Please design the lower body of a 220 g folding quadcopter; 100,000 a year, dry outdoor use. Datum: centreline, y toward the tail, z up from the ground.

- Four arms turn on upright 5 mm posts at (±23.5, -40) and (±25.5, 36). Their eyes rest on faces at z 34.9 in front and 16.5 behind. A roof shell carries the upper part of each post; 1.7 mm screws come from below.
- The roof meets you at z 16.5 behind y -13 and at z 46.6 ahead of y -15.5.
- A leaf spring, 17.4 x 6 x 0.25 mm, stands 7.4 mm inboard of each post and needs its ends held, 1.4 mm above the eye's face.
- The battery is 30 mm wide, its underside at z 13.5. It slides in from the tail and stops at y -20; it weighs 80 g and can arrive at 10 g.
- The camera mount screws to a wall at y -55: screws at (±7, z 35.8), 2 mm pegs at (±7, z 20.3). Its cables need a port 8.4 x 6 mm at (-13.9, z 21.8).
- A landing puts 11 N on a foot up to 88 mm from its post.
- The front arms open to 29° ahead of square and stop against the hull.
- A deck, the battery's tunnel, rests on posts at z 25.5, with 1.4 mm screws at (±12, -25.6) and (±18.6, 49.2). The battery's contact housing in its front wall is 10 mm wide, with its underside at z 27.5.
- 1.4 mm screws also hold the video board, at (±11, -37) and z 22, and the GPS board, at (±11, -65.5) and z 44. A belly cover, 28 x 13.5 mm about y -35.75, screws into the video board's posts from below.
- Two more 1.7 mm screws hold the roof at (±23.5, -60.5), their heads seated at z 41.3. Two dark lenses, the "eyes" in the program, drop into sockets in the nose at (±21.9, -73.9), turned 43° outward.

The seam follows the arms. The front eyes ride high, so their slots are cut in the hull and open upward to the seam; behind, the hull drops to z 16.5 and forms only the fork's floor. No slot then needs a slide, and the tool has just one, for the holes in the front wall.

ABS at 1.3 mm keeps the shell light. Each post is a 4 mm high stub with the screw through it, so the roof's part closes the hinge and the screw clamps both.

The battery's 7.8 N (0.080 kg x 98 m/s²) meets a 1.2 mm cross wall at y -20.1. Four gussets carry it into the floor and leave a reserve for crashes. Pillars with pockets hold the springs' ends; the front ones are tied to the flank. Two rails carry the battery at z 13.5, over vent slots, and a 15 mm wide notch at the tail lets a finger grip it.

The model, in CadQuery:

```python
"""Hull."""

import math
import cadquery as cq

SHELL_WALL, WALL, THIN_WALL, DRAFT, FINE_DRAFT = 1.3, 1.2, 1.0, 1.0, 0.6
PLAY = 0.1                                              # a side, between mouldings
SHELL_SCREW = dict(clear=1.9, head=3.6)
SMALL_SCREW = dict(pilot=1.1, clear=1.6, boss=3.2)
SIDES = (1, -1)                                         # left, right
BELLY_Z, LOW_SEAM, CHIN_Z, HIGH_SEAM, CROWN_Z = 12, 16.5, 38.8, 46.6, 58
HALF_WIDTH, BULKHEAD_Y, TAIL_Y = 20.5, -55, 57
STEP_Y = (-13, -15.5)                                   # the seam climbs the flank between these
HOOD = [(0, -79.9, 90), (16.4, -79, 5), (23.8, -73.6, 12), (28, -68, 5), (30.8, -50, 30), (31.4, -33, 8), (29, -27, 6), (20, STEP_Y[1], 0)]
CHIN = [(0, -75.9, 90), (15.2, -75, 5), (23, -71.8, 12), (27.1, -66.8, 5), (30, -50, 30), (30.4, -44, 0)]
TAIL_R = 5
BELLY, RIM_LAND = [(16.5, -44, 2), (16.5, 54, 4)], 1
SHOULDER = [(29.6, [(17, -53, 0), (20, -52, 1), (20.2, -46, 1), (20.2, -33, 1), (19.5, -30, 1), (17, -29, 0)]),
            (33.8, [(17, -54.4, 0), (23, -54.2, 1), (29.2, -48.5, 4), (29.8, -34, 4), (22, -28.2, 1), (17, -28, 0)]),
            (40.4, [(17, -54.8, 0), (28.4, -54.7, 1), (29.6, -49, 4), (30.2, -33.8, 4), (22.2, -27.9, 1), (17, -27.7, 0)])]
BULGE = [(8, 10.6, 0), (32.4, 33, 6), (31, 48.5, 8), (22, 54, 4), (8, 54, 0)]
BULGE_FLOOR_Z = 15
EYE_AT, EYE_TURN, EYE_DEPTH, EYE_TOP, EYE_BROW_FALL = (21.9, -73.9), 43, 2.6, 47.8, 0.7
EYE_MOUTH, EYE_THROAT = (-6.4, 7.4, 39.9, 3.5), (-2.6, 6, 42.8, 2.4)       # from, to, sill z, corner radius
EYE_FLANGE = (0.8, 41.9, 1.1)                           # overlap, lower edge, thickness
NOSE_SCREW, NOSE_SEAT_Z = (23.5, -60.5), 41.3
HATCH_W, HATCH_L, HATCH_Y, HATCH_SCREW = 28, 13.5, -35.75, (11, -37)
LIP_X, LIP_Y, LIP_Z = (17.6, 19), (-20.8, -3, 19), (14.4, 19.5, 30)      # backs the top shell's flank
REAR_VENTS_Y = (4, 12, 20, 28)                          # outside air for the battery's underside
INLETS, INLET_PITCH, INLET = 5, 3.2, (1.6, 10)          # cooling air enters under the chin and passes over the flight board

# hinge: x, y, z in the body; angle: open, from +X; heel: the root's outer corner
FRONT = dict(hinge=(23.5, -40, 49.5), angle=-29, root_bottom=-14.5, heel=(2, -7.8))
REAR = dict(hinge=(25.5, 36, 27), root_bottom=-10.4)
SLEEVE_D = 7.2
POST_D = 5
STUB_H = 4
POST_LEAD_IN = 0.5
BOW_L = 17.4
BOW_H = 6
BOW_BACK = 7.4
BOW_POCKET = 1.1
BOW_RISE, BOW_GRIP = 1.4, 1.2                           # above the knuckle's underside; length in each pocket
TILT_Z = 21.8
CHEEK_X = 15.5
CRADLE_SCREW, CRADLE_PEG = (7, 35.8), (7, 20.3)
CABLE_PORT, HULL_PORT_W = (5.2, 6), 8.4                 # pass the cameras' 5 x 3.5 plugs and the servo's 5 x 2.8
PACK_Y = (-20, 55.5)
PACK_Z = (13.5, 37)
FINGER_NOTCH = (15, 9)
CONTACT_Z = 31
PLUG_W = 10
PLUG_H = 7
STOP_Y, STOP_GUSSET_X, STOP_TOE_Y = -20.1, 5.5, -28.5   # the hull's cross wall takes the battery's weight in a crash
TUNNEL_W = 30.6
DECK_Z = (25.5, 38.5)
DECK_SCREWS = ((12, -25.6), (18.6, 49.2))
VIDEO_BOARD, VIDEO_Y, VIDEO_Z = (28, 22), -41.5, 22
VIDEO_LEDGE_X = (2.2, 3.5)
GPS_Y = -65.5
GPS_Z = 44
GPS_SCREW_X = 11


def slope(angle):
    return math.tan(math.radians(angle))


def polar(r, angle):
    return r * math.cos(math.radians(angle)), r * math.sin(math.radians(angle))


def both(half):
    """A whole outline from its left half."""
    return list(half) + [(-x, y, r) for x, y, r in reversed(half) if x]


def sided(corners, side):
    return [(side * x, y, r) for x, y, r in corners]


def twins(x, y):
    return [(x, y), (-x, y)]


def oblong(w, h, r=0.0, x=0.0, y=0.0):
    return [(x + i * w / 2, y + j * h / 2, r) for i, j in ((1, -1), (1, 1), (-1, 1), (-1, -1))]


def span(x0, x1, y0, y1, r=0.0):
    return oblong(abs(x1 - x0), abs(y1 - y0), r, (x0 + x1) / 2, (y0 + y1) / 2)


def turns(corners):
    """Each corner with the directions into and out of it, and its radius."""
    points = [cq.Vector(x, y, 0) for x, y, _ in corners]
    return [(p, (p - points[k - 1]).normalized(), (points[(k + 1) % len(points)] - p).normalized(), corners[k][2]) for k, p in enumerate(points)]


def inset(corners, by):
    """The outline moved inward, with concentric corners."""
    hand = math.copysign(1, sum(a[0] * b[1] - a[1] * b[0] for a, b in zip(corners, corners[1:] + corners[:1])))
    moved = []
    for p, a, b, r in turns(corners):
        q = p + cq.Vector(-a.y - b.y, a.x + b.x, 0) * (hand * by / (1 + a.dot(b)))
        moved.append((q.x, q.y, r and max(r - by * hand * math.copysign(1, a.cross(b).z), 0.2)))
    return moved


def plan(corners, z=0.0, on="XY"):
    """The wire of an outline, at height z over a plane."""
    path = cq.Workplane(on).workplane(offset=z)
    for k, (p, a, b, r) in enumerate(turns(corners)):
        half = a.getAngle(b) / 2
        start = p - a * (r * math.tan(half))
        path = path.lineTo(start.x, start.y) if k else path.moveTo(start.x, start.y)
        if r:
            middle = p + (b - a).normalized() * (r * (1 / math.cos(half) - 1))
            end = p + b * (r * math.tan(half))
            path = path.threePointArc((middle.x, middle.y), (end.x, end.y))
    return path.close().val()


def stack(levels, on="XY"):
    """A ruled body through outlines, given as (z, corners)."""
    return cq.Workplane(obj=cq.Solid.makeLoft([plan(c, z, on) for z, c in levels], True))


def pad(corners, z0, z1, draft=DRAFT, on="XY"):
    """An outline drawn from z0 to z1, narrowing by its draft: a wall, rib or pocket."""
    return stack([(z0, corners), (z1, inset(corners, abs(z1 - z0) * slope(draft)))], on)


def place(body, points):
    """Copies of a body at points of the XY plane."""
    return cq.Workplane(obj=cq.Compound.makeCompound([body.val().moved(cq.Location(cq.Vector(x, y, 0))) for x, y in points]))


def posts(points, d, z0, z1, draft=FINE_DRAFT):
    """Bosses or cored holes, d across at z0, narrowing to z1 by their draft."""
    (low, r_low), (high, r_high) = sorted([(z0, d / 2), (z1, d / 2 - abs(z1 - z0) * slope(draft))])
    cone = cq.Solid.makeCone(r_low, r_high, high - low, cq.Vector(0, 0, low), cq.Vector(0, 0, 1))
    return place(cq.Workplane(obj=cone), points)


def stop_line(arm, u):
    """A point of the slot's edge that the open arm bears on."""
    along, off = polar(u, arm["angle"]), polar(arm["heel"][1], arm["angle"] + 90)
    return arm["hinge"][0] + along[0] + off[0], arm["hinge"][1] + along[1] + off[1], 0


def knuckle_z(arm):
    """The face of the hull that the knuckle runs on."""
    return arm["hinge"][2] + arm["root_bottom"] - PLAY


def bow_ends(arm, side):
    """The middles of the two pockets of a detent bow."""
    return [(side * (arm["hinge"][0] - BOW_BACK + BOW_POCKET / 2), arm["hinge"][1] + end * (BOW_L - BOW_GRIP) / 2) for end in (1, -1)]


def bow_z(arm):
    return knuckle_z(arm) + BOW_RISE


def eye_frame(side):
    """Across the eye, up, and out of it."""
    return cq.Plane(origin=(side * EYE_AT[0], EYE_AT[1], 0), xDir=(*polar(1, side * EYE_TURN), 0), normal=(*polar(1, side * EYE_TURN - 90), 0))


def eye_plan(side):
    """Across the eye, into it, and up."""
    return cq.Plane(origin=(side * EYE_AT[0], EYE_AT[1], 0), xDir=(*polar(1, side * EYE_TURN), 0), normal=(0, 0, 1))


def eye_outline(size, side, top=EYE_TOP):
    x0, x1, sill, r = size
    return sided([(x0, sill, r), (x1, sill, r), (x1 + 0.2, top - EYE_BROW_FALL, 0), (x0 - 0.2, top, 0)], side)


def eye_socket(side):
    socket = stack([(-EYE_DEPTH - 0.05, eye_outline(EYE_THROAT, side)), (1.4, eye_outline(EYE_MOUTH, side))], eye_frame(side))
    lap, low, t = EYE_FLANGE                                                        # groove for the lens's flange
    groove = sided(span(EYE_THROAT[0] - lap - PLAY, EYE_THROAT[1] + lap + PLAY, EYE_DEPTH, EYE_DEPTH + t + PLAY), side)
    return socket.union(pad(groove, low, EYE_TOP - 0.3, -FINE_DRAFT, eye_plan(side)))


def hull_form(wall=0.0):
    """The hull as a solid; with a wall, the room inside it."""
    x, lean = HALF_WIDTH - wall, (HIGH_SEAM - LOW_SEAM) * slope(FINE_DRAFT)
    rim = both([(x, BULKHEAD_Y + 1.2 * wall, 2), (x, TAIL_Y - wall, TAIL_R - wall)])
    form = stack([(BELLY_Z + wall, inset(both(BELLY), 0.4 * wall)), (LOW_SEAM - RIM_LAND + 0.6 * wall, inset(rim, 0.02)), (LOW_SEAM, rim)])
    form = form.union(stack([(LOW_SEAM, both([(x, BULKHEAD_Y + wall, 2), (x, STEP_Y[0] + 5 * wall, 0)])),
                             (HIGH_SEAM + wall, both([(x + lean, BULKHEAD_Y + wall - lean, 2), (x + lean, STEP_Y[1] + 5 * wall, 0)]))]))
    brow = HOOD[:len(CHIN) - 1] + [(31, -44, 0)]
    form = form.union(stack([(CHIN_Z + wall, inset(both(CHIN), wall)), (HIGH_SEAM + wall, inset(both(brow), 0.85 * wall))]))
    for side in SIDES:
        form = form.union(stack([(z + (1.1, 0.9, 1)[k] * wall, sided([(px - wall * (px > 18), py + wall * (1 if py < -40 else -1), r) for px, py, r in corners], side))
                                 for k, (z, corners) in enumerate(SHOULDER)]))
    return form


def front_slot(side):
    return pad(sided([stop_line(FRONT, -1.5), stop_line(FRONT, 32), (50, -27.3, 0), (18.4, -27.3, 0)], side), knuckle_z(FRONT) - PLAY, CROWN_Z, -FINE_DRAFT)


def tunnel_mouth():
    return pad(span(-TUNNEL_W / 2, TUNNEL_W / 2, PACK_Y[1] - 5, TAIL_Y + 5), BELLY_Z + SHELL_WALL, LOW_SEAM + 1, -DRAFT)


def hull_counterbores():
    """The wells for the screw heads and the belly cover, all open to the underside."""
    wells = pad(oblong(HATCH_W, HATCH_L, 2, y=HATCH_Y), BELLY_Z - 1, BELLY_Z + 2 * WALL, 0)
    for at, seat in [(arm["hinge"][:2], knuckle_z(arm) - WALL) for arm in (FRONT, REAR)] + [(NOSE_SCREW, NOSE_SEAT_Z)]:
        wells = wells.union(posts(twins(*at), SHELL_SCREW["head"], seat, seat - 4, -FINE_DRAFT))
    return wells


def bulkhead_ports():
    """Holes for the cradle's screws and pegs and for the camera's cables."""
    ports = pad(oblong(HULL_PORT_W, CABLE_PORT[1], 0.6, (HULL_PORT_W - CABLE_PORT[0]) / 2 - CHEEK_X, TILT_Z), -BULKHEAD_Y + 2, -BULKHEAD_Y - 2, 0, "XZ")
    for at, d in ((CRADLE_SCREW, SMALL_SCREW["clear"]), (CRADLE_PEG, 2 + PLAY)):
        ports = ports.union(cq.Workplane("XZ", origin=(0, BULKHEAD_Y + 2, 0)).pushPoints(twins(*at)).circle(d / 2).extrude(4))
    return ports


def flank_lip(side):
    """A lip along the low seam, with a gusset that ties it to the tall wall."""
    (ahead, toe, behind), (foot, top, peak) = LIP_Y, LIP_Z
    return (
        pad(sided(span(*LIP_X, ahead, behind), side), foot, top, FINE_DRAFT)
        .union(stack([(z, sided(inset(span(*LIP_X, ahead, y), by), side)) for z, y, by in ((top - 1, toe, 0.08), (peak, STEP_Y[0] + 1, 0.2))]))
        .union(stack([(z, sided(span(LIP_X[1] - 0.6, HALF_WIDTH - 0.6, ahead + by, STEP_Y[0] - 3 * by), side)) for z, by in ((LOW_SEAM - 0.5, 0.1), (peak, 0.45))]))
    )


def battery_stop():
    """A cross wall with gussets; it ties the deck's front posts to floor and flanks, and shuts the contacts' housing in."""
    floor, top, (post_x, post_y) = BELLY_Z + WALL / 2, DECK_Z[0], DECK_SCREWS[0]
    stop = pad(span(-HALF_WIDTH, HALF_WIDTH, STOP_Y - WALL, STOP_Y), top, floor, -FINE_DRAFT)
    stop = stop.union(pad(span(0.5 - PLUG_W / 2, PLUG_W / 2 - 0.5, STOP_Y - WALL, STOP_Y), top, CONTACT_Z - PLUG_H / 2))
    for side in SIDES:
        for x, crest in ((STOP_GUSSET_X, STOP_Y - 2), (post_x, post_y)):
            stop = stop.union(stack([(z, span(side * x - t / 2, side * x + t / 2, y, STOP_Y - WALL / 2))
                                     for z, t, y in ((floor, WALL + 0.1, STOP_TOE_Y), (top - 0.5, THIN_WALL, crest))]))
    return stop


floor = BELLY_Z + WALL / 2
fittings = cq.Workplane("XY")
for side in SIDES:
    for arm in (FRONT, REAR):                                                   # pillars with the pockets of the detent bows
        for end, (x, y) in zip((1, -1), bow_ends(arm, side)):
            fittings = fittings.union(pad(oblong(3.9, 2.8, 0.4, x, y + end * 0.8), bow_z(arm) + BOW_H, floor, -FINE_DRAFT))
            fittings = fittings.cut(pad(oblong(BOW_POCKET, BOW_GRIP + 1 + PLAY, 0, x, y - end * 0.5), bow_z(arm), CROWN_Z, -FINE_DRAFT))
            if arm is FRONT:
                fittings = fittings.union(pad(span(x, side * HALF_WIDTH, y + end * 0.2, y + end * 1.5), SHOULDER[0][0], floor, -FINE_DRAFT))
    fittings = fittings.union(pad(span(side * HATCH_SCREW[0], side * HALF_WIDTH, HATCH_SCREW[1] - 0.6, HATCH_SCREW[1] + 0.6), VIDEO_Z - 1.5, floor, -FINE_DRAFT))
    fittings = fittings.union(pad(span(side * VIDEO_LEDGE_X[0], side * VIDEO_LEDGE_X[1], BULKHEAD_Y, VIDEO_Y - VIDEO_BOARD[1] / 2 + 1.2), VIDEO_Z, floor, -FINE_DRAFT))     # ledges for the video board
    fittings = fittings.union(pad(span(side * 8.5, side * 10, PACK_Y[0], PACK_Y[1] - 3), PACK_Z[0], floor, 0))                 # battery rails
    x, y = DECK_SCREWS[1]                                                       # ties the deck's rear post to the pillar ahead of it
    fittings = fittings.union(pad(span(side * (x - WALL / 2), side * (x + WALL / 2), bow_ends(REAR, side)[0][1] + 1.5, y), bow_z(REAR) + BOW_H - 0.3, floor, -FINE_DRAFT))
    # walls of the eye's socket
    fittings = fittings.union(pad(span(-side * 6.6, side * 8, -1, EYE_DEPTH + EYE_FLANGE[2] + 1.1, 1), HIGH_SEAM, CHIN_Z, -FINE_DRAFT, eye_plan(side)))
for at, top in [(at, DECK_Z[0]) for at in DECK_SCREWS] + [(HATCH_SCREW, VIDEO_Z)]:
    fittings = fittings.union(posts(twins(*at), SMALL_SCREW["boss"], top, floor, -FINE_DRAFT))
fittings = (
    fittings
    .union(posts(twins(GPS_SCREW_X, GPS_Y), SMALL_SCREW["boss"], GPS_Z, CHIN_Z, -FINE_DRAFT))
    .union(posts(twins(*NOSE_SCREW), SHELL_SCREW["head"] + 2, NOSE_SEAT_Z + WALL, CHIN_Z, -FINE_DRAFT))
    .union(posts(twins(*FRONT["hinge"][:2]), SLEEVE_D, knuckle_z(FRONT), SHOULDER[0][0], -FINE_DRAFT))
    .union(battery_stop())
)
rear_room = cq.Workplane("YZ").polyline([(20, LOW_SEAM), (52, LOW_SEAM), (52, 30), (20, 30)]).close().extrude(150, both=True)
fittings = fittings.intersect(hull_form(WALL / 2).union(rear_room))

hull = hull_form()
for side in SIDES:                                                              # floors of the rear forks
    hull = hull.union(stack([(LOW_SEAM, sided(BULGE, side)), (BULGE_FLOOR_Z, sided(inset(BULGE, 0.7), side))]))
hull = hull.union(posts(twins(*REAR["hinge"][:2]), SHELL_SCREW["head"] + 2.2, BULGE_FLOOR_Z, BULGE_FLOOR_Z - 1.2, 5))
hull = hull.cut(hull_form(SHELL_WALL))
hull = hull.cut(front_slot(1)).cut(front_slot(-1))
hull = hull.union(fittings.add(flank_lip(1)).add(flank_lip(-1)))
for arm in (FRONT, REAR):
    under, hinges = knuckle_z(arm), twins(*arm["hinge"][:2])
    hull = (
        hull
        .union(posts(hinges, POST_D, under, under + STUB_H - POST_LEAD_IN))
        .union(posts(hinges, POST_D - 0.1, under + STUB_H - POST_LEAD_IN, under + STUB_H, 35))
        .cut(posts(hinges, SHELL_SCREW["clear"] + PLAY, under + STUB_H, under - 2, 0.7))
    )
hull = hull.cut(cq.Workplane("XY", origin=(0, 0, CHIN_Z)).pushPoints(twins(*NOSE_SCREW)).circle(SHELL_SCREW["clear"] / 2).extrude(HIGH_SEAM - CHIN_Z))
for at, top, depth in [(at, DECK_Z[0], 6) for at in DECK_SCREWS] + [(HATCH_SCREW, VIDEO_Z, 8), ((GPS_SCREW_X, GPS_Y), GPS_Z, 3.8)]:
    hull = hull.cut(posts(twins(*at), SMALL_SCREW["pilot"] + PLAY / 2, top, top - depth))
hull = hull.cut(place(pad(oblong(13, 1.6, 0.7), BELLY_Z - 1, BELLY_Z + 2, 0), [(0, y) for y in REAR_VENTS_Y]))
hull = hull.cut(place(pad(oblong(*INLET, 0.7), CHIN_Z - 1, CHIN_Z + 2, 0), [((k - (INLETS - 1) / 2) * INLET_PITCH, GPS_Y) for k in range(INLETS)]))
w, reach = FINGER_NOTCH                                                         # a finger grips the battery here, against the thumb on its latch
hull = hull.cut(pad(span(-w / 2, w / 2, PACK_Y[1] - reach, TAIL_Y + 5, 4), BELLY_Z - 1, BELLY_Z + 2, 0))
for opening in (tunnel_mouth(), hull_counterbores(), bulkhead_ports(), eye_socket(1), eye_socket(-1)):
    hull = hull.cut(opening)

result = hull
```
